On a universal dividing head, a hand-cranked worm shaft pushes endways against its iron bush, and a washer at each end of the bush's journal bore, 20 mm in diameter and 36 mm long, must take that thrust, up to 1,500 N either way, at no more than 120 rpm. Measured from the bore's inner end face, the shaft's hardened 25 mm shoulder stands 2 mm away; at the other end, 36 mm along, a lock nut with a 26.5 mm face closes the stack and sets the end play. The shaft is 20 mm in diameter at both places, there is room for 35 mm across, gear grease reaches the faces with some coolant, and 800 washers are needed a year.

The washer is a wearing face between steel and cast iron, so I make it of tin bronze CuSn12, which runs on both with grease and is cheaper to replace than the shaft or bush. It is a plain ring, turned and drilled from bar.

The 2 mm thickness fills the space at the shoulder. The 20.25 mm bore passes over the 20 mm shaft and leaves the washer free to float, so either face can slide. At 26 mm outside, it covers the whole 25 mm shoulder and still lies within the nut's 26.5 mm face.

The smallest contact is the ring between the bore and the shoulder's edge: 0.785 x (25² - 20.25²) = 169 mm². At 1,500 N that is 1,500/169 = 8.9 MPa, a low pressure for bronze at hand speed.

The model, in OpenSCAD:

```openscad
// Thrust washer.

$fn = 96;

JOURNAL_D = 20;
THRUST_D = 26;
THRUST_T = 2;

outer = THRUST_D;
inner = JOURNAL_D + 0.25;
length = THRUST_T;
eps = 0.01;

module bore(d, start, end) {
    translate([0, 0, start - eps])
        cylinder(d = d, h = end - start + 2 * eps);
}

difference() {
    cylinder(d = outer, h = length);
    bore(inner, 0, length);
}
```
